This part closes the motor of a robot's wheel drive and holds its gearbox. Distances run from the face where the robot's bracket seats, toward the motor. The bracket has four M6 screws on an 86 mm circle at 45° and a 4 mm dowel on +X, 42.5 from the axis. The gearbox, 71.97 across, enters 24 deep, sealed by its own 1.5 O-ring at 4 to 6.1, with four M4 screws on a 61 circle, two 4 mm dowels between them, 4 proud, and a thrust shim 40 × 1 that stands 0.2 out. The rotor's 12 × 28 × 8 bearing lies at 27 to 35, a 1 mm spring before it, and the rotor's pinion, 18.2 across, passes through into the gearbox. The motor body starts at 15: bore 80, outside 90, flanks 87, with four 8 mm ribs for M4 ties at radius 44.5, 26° above and below level. Coils start at 33, beyond radius 26. Torque reaches 37 Nm, outward pull 1,225 N; the joint is hosed; 2,000 a year.

Cup, flange and bearing seat belong in one piece, because the rotor must run true to the gearbox. A356, gravity die cast with 2° of draft, gives that shape close to size; the seats are then turned.

The cup is 72 inside and 80 outside, so its wall is 4. The M6 circle lies outside it, so each screw gets its own boss, with 15 mm of thread. The flange is 5 thick and follows the motor body's outline. On its front face the root against the cup and the bosses has a radius of 2, because a casting tends to crack at a sharp one as it cools. The upright corners where the bosses pass its rim are blunter, and a general radius of 1 in the die does for them. The motor ties' 7 mm heads stand only 0.65 off the cup and would ride on the root's radius, which reaches 1.9 out, so their seats are spot-faced 8 across, 0.15 clear of the cup. Behind it a 79.97 pilot centres the body and carries a 1.5 O-ring inboard of the motor's ties and the bracket's screws.

The cup's floor is 7 thick, for the gearbox's M4 threads, and ends 2 short of the coils. Its recess for the shim is 0.8 deep. A 36 boss inside the coils holds the bearing, and a lip with a 22 hole backs the spring.

The model, in FreeCAD:

```python
"""Front shield. The motor's front end shield, whose cup takes the gearbox.

The part's origin lies on the axis, in the face where the bracket seats, with Z toward the motor.
Stations are distances from the outer face of the robot's wheel; the bracket's seat is at station 57.
"""

import math
import FreeCAD as App
import Part
from FreeCAD import Vector

SLIP = 0.03  # play of a pilot, taken off the shaft
LEAD = 0.5  # lead-in chamfer
GROOVE_W = 2.1
GROOVE_DEPTH = 1.15
CLEAR = {3: 3.4, 4: 4.3, 5: 5.3, 6: 6.6}  # clearance holes
DOWEL_D, DOWEL_L, LONG_DOWEL_L = 4, 10, 35  # each shut in between two blind holes
GEARBOX_D = 72
TIE_CIRCLE = 61
MOTOR_BEARING = (12, 28, 8, 17.1)  # 6001: bore, outside, width, over the inner ring
CONE_W = 12
CUP_RIB_W = 2
BEARING_1 = 21
CUP_RIB = BEARING_1 + CONE_W
BEARING_2 = CUP_RIB + CUP_RIB_W
PRELOAD_T = 1  # a spacer inside the gearbox
CARRIER_T = 6
STAGE_PITCH = 16.5
CARRIER_2 = BEARING_2 + CONE_W + PRELOAD_T  # station of the output carrier's front face
CARRIER_1 = CARRIER_2 + STAGE_PITCH
RING_FRONT = CARRIER_2 + CARRIER_T
RING_BACK = CARRIER_1 + STAGE_PITCH
DOWEL_ANGLES = (45, 225)
THRUST_D = 40
THRUST_SUNK = 0.8
BRACKET_FRONT = 41
PLATE_T = 16
MOUNT_CIRCLE = 86
MOUNT_THREAD = 15
MOUNT_DOWEL = (42.5, 0)
SHIELD_FRONT = BRACKET_FRONT + PLATE_T
FLANGE_FRONT = 67
BODY_FRONT = 72
BODY_D, BODY_FLANK_D = 90, 87
BODY_RIB_CIRCLE, BODY_RIB_ANGLE, BODY_RIB_D, BODY_RIB_BLEND = 89, 26, 8, 2
CUP_D, MOUNT_BOSS_D, DOWEL_BOSS_D, CUP_BLEND, DIE_DRAFT = 80, 12, 9, 2, 2
ROOT_BLEND = 2  # where cup and bosses meet the flange's front; no larger than CUP_BLEND
TIE_SEAT_D, TIE_SEAT_SUNK = 8, 0.02  # spot faces under the motor ties' heads, just through the skin
SHIELD_PILOT_END, SHIELD_GROOVE, SHIELD_BACK, SHIELD_BOSS_D = 79, 74.5, 88, 36
LIP_D, LIP_T = 22, 2  # the lip before the bearing ends 2 past the cup's floor; the shim's recess leaves it 1.2 thick
SPRING_H = 1  # wave spring as fitted
BEARING_3 = RING_BACK + LIP_T + SPRING_H
SHIELD_END = BEARING_3 + MOTOR_BEARING[2]
STATOR_D = 80


def polar(r, angle):
    return r * math.cos(math.radians(angle)), r * math.sin(math.radians(angle))


def circle_of(d, count, start=0):
    return [polar(d / 2, start + 360 * k / count) for k in range(count)]


MOTOR_TIES = [polar(BODY_RIB_CIRCLE / 2, a) for a in (BODY_RIB_ANGLE, 180 - BODY_RIB_ANGLE, 180 + BODY_RIB_ANGLE, -BODY_RIB_ANGLE)]
GEARBOX_TIES = circle_of(TIE_CIRCLE, 4)
GEARBOX_DOWELS = [polar(TIE_CIRCLE / 2, a) for a in DOWEL_ANGLES]
MOUNT_SCREWS = circle_of(MOUNT_CIRCLE, 4, 45)
AXIS = (0, 0)


def chamfered(points):
    """A contour whose points may carry a third number: the chamfer at that corner."""
    out = []
    for k, (a, b, *size) in enumerate(points):
        if not size:
            out.append((a, b))
            continue
        for c, d, *_ in (points[k - 1], points[(k + 1) % len(points)]):
            share = size[0] / math.hypot(c - a, d - b)
            out.append((a + (c - a) * share, b + (d - b) * share))
    return out


def half_section(points, origin=0):
    """The half section of a turned piece, from (diameter, station[, chamfer]) corners."""
    corners = [Vector(x, 0, z) for x, z in chamfered([(d / 2, z - origin, *c) for d, z, *c in points])]
    return Part.Face(Part.makePolygon(corners + corners[:1]))


def turned(points, origin=0):
    """A turned piece, from the corners of its half section."""
    return half_section(points, origin).revolve(Vector(0, 0, 0), Vector(0, 0, 1), 360)


def o_ring_groove(d, at, width=GROOVE_W, depth=GROOVE_DEPTH):
    """Corners of a groove in a pilot, with rising stations."""
    return [(d, at), (d - 2 * depth, at), (d - 2 * depth, at + width), (d, at + width)]


def drilled(d, depth):
    """A blind hole along +Z with the drill's point."""
    return turned([(0, 0), (d, 0), (d, depth), (0, depth + d / 2 / math.tan(math.radians(70)))])


def heading(a, b):
    """Direction from one point to another, in degrees."""
    return math.degrees(math.atan2(b[1] - a[1], b[0] - a[0]))


def blended_outline(bosses, blend):
    """A round outline with bosses, as arcs (centre, radius, from angle, to angle, 1 if convex or -1 if hollow).

    The bosses are (centre, radius, radius of the round part up to the next boss), in anticlockwise order.
    """
    arcs, blends = [], []
    for k, (spot, r, after) in enumerate(bosses):
        distance = math.hypot(*spot)
        centres = []
        for side, body in ((-1, bosses[k - 1][2]), (1, after)):
            reach = body + blend
            swing = math.acos((reach ** 2 + distance ** 2 - (r + blend) ** 2) / (2 * reach * distance))
            centres.append(polar(reach, heading(AXIS, spot) + side * math.degrees(swing)))
        first, last = centres
        arcs += [(first, blend, heading(first, spot), heading(first, AXIS), -1),
                 (spot, r, heading(spot, first), heading(spot, last), 1),
                 (last, blend, heading(last, AXIS), heading(last, spot), -1)]
        blends.append(centres)
    for k, (_, _, after) in enumerate(bosses):
        following = blends[(k + 1) % len(blends)]
        arcs.append((AXIS, after, heading(AXIS, blends[k][1]), heading(AXIS, following[0]), 1))
    return arcs


def body_outline():
    """The motor body's section: round, with thinner flanks between its four ribs."""
    rounds = (BODY_D / 2, BODY_FLANK_D / 2, BODY_D / 2, BODY_FLANK_D / 2)
    return blended_outline([(spot, BODY_RIB_D / 2, r) for spot, r in zip(MOTOR_TIES, rounds)], BODY_RIB_BLEND)


def drafted_block(outline, start, end, draft):
    """An outline drawn from one level to another with draft."""
    inset = abs(end - start) * math.tan(math.radians(draft))
    walls = []
    for (x, y), r, a, b, side in outline:
        dx, dy = polar(1, a)
        far = r - side * inset
        line = Part.LineSegment(Vector(x + r * dx, y + r * dy, start), Vector(x + far * dx, y + far * dy, end)).toShape()
        walls.append(line.revolve(Vector(x, y, 0), Vector(0, 0, 1), (b - a) % 360))
    caps = []
    for level in (start, end):
        rim = [e for w in walls for e in w.Edges if all(abs(v.Z - level) < 1e-5 for v in e.Vertexes)]
        caps.append(Part.Face(Part.Wire(Part.sortEdges(rim)[0])))
    skin = Part.Compound(walls + caps)
    skin.sewShape()
    return Part.Solid(skin.Shells[0])


LONG_DOWEL_AT = (RING_FRONT + RING_BACK - LONG_DOWEL_L) / 2
DOWEL_HOLE, LONG_DOWEL_HOLE = DOWEL_L / 2 + 1, RING_FRONT - LONG_DOWEL_AT + 1
SHIELD_INSIDE = [(0, SHIELD_FRONT), (GEARBOX_D + 2, SHIELD_FRONT), (GEARBOX_D, SHIELD_FRONT + 1.5), (GEARBOX_D, RING_BACK),
                 (THRUST_D + 0.2, RING_BACK), (THRUST_D + 0.2, RING_BACK + THRUST_SUNK), (LIP_D, RING_BACK + THRUST_SUNK), (LIP_D, RING_BACK + LIP_T),
                 (MOTOR_BEARING[1], RING_BACK + LIP_T), (MOTOR_BEARING[1], SHIELD_END - LEAD), (MOTOR_BEARING[1] + 2 * LEAD, SHIELD_END), (0, SHIELD_END)]
SHIELD_REAR = [(0, BODY_FRONT), (STATOR_D - SLIP, BODY_FRONT), *o_ring_groove(STATOR_D - SLIP, SHIELD_GROOVE), (STATOR_D - SLIP, SHIELD_PILOT_END),
               (STATOR_D - 2, SHIELD_PILOT_END + 2), (STATOR_D - 2, SHIELD_BACK, LEAD), (SHIELD_BOSS_D, SHIELD_BACK), (SHIELD_BOSS_D, SHIELD_END, LEAD), (0, SHIELD_END)]


def shield_front():
    """Flange, cup and bosses, which keep their cast skin."""
    height, flange = BODY_FRONT - SHIELD_FRONT, FLANGE_FRONT - SHIELD_FRONT
    spread = height * math.tan(math.radians(DIE_DRAFT))
    bosses = [(MOUNT_DOWEL, DOWEL_BOSS_D)] + [(spot, MOUNT_BOSS_D) for spot in MOUNT_SCREWS]
    cup = blended_outline([(spot, d / 2 + spread, CUP_D / 2 + spread) for spot, d in bosses], CUP_BLEND)
    tower = drafted_block(cup, height, 0, DIE_DRAFT)
    # The root is rounded on a wide disc, which is then cut to the flange's outline; the radius ends 0.03 off the wall
    front = Part.makeCylinder(BODY_D, height - flange, Vector(0, 0, flange)).fuse(tower).removeSplitter()
    root = [e for e in front.Edges
            if all(abs(v.Z - flange) < 1e-4 and math.hypot(v.X, v.Y) < BODY_D - 1 for v in e.Vertexes)]
    front = front.makeFillet(ROOT_BLEND, root)
    front = front.common(drafted_block(body_outline(), height, flange - 0.8 * ROOT_BLEND, DIE_DRAFT))
    return front.fuse(tower).removeSplitter()


shield = shield_front().fuse(turned(SHIELD_REAR, SHIELD_FRONT)).removeSplitter()
shield = shield.cut(turned(SHIELD_INSIDE, SHIELD_FRONT))
for x, y in MOTOR_TIES:
    shield = shield.cut(Part.makeCylinder(CLEAR[4] / 2, BODY_FRONT - SHIELD_FRONT, Vector(x, y, 0)))
    shield = shield.cut(Part.makeCylinder(TIE_SEAT_D / 2, FLANGE_FRONT - SHIELD_FRONT + TIE_SEAT_SUNK, Vector(x, y, 0)))
for x, y in MOUNT_SCREWS:
    shield = shield.cut(Part.makeCylinder(3, MOUNT_THREAD, Vector(x, y, 0)))
shield = shield.cut(drilled(DOWEL_D, DOWEL_HOLE).translated(Vector(*MOUNT_DOWEL, 0)))
for x, y in GEARBOX_TIES:
    shield = shield.cut(Part.makeCylinder(2, SHIELD_BACK - RING_BACK, Vector(x, y, RING_BACK - SHIELD_FRONT)))
for x, y in GEARBOX_DOWELS:
    shield = shield.cut(drilled(DOWEL_D, LONG_DOWEL_HOLE).translated(Vector(x, y, RING_BACK - SHIELD_FRONT)))

result = shield.removeSplitter()
Part.show(result)
```
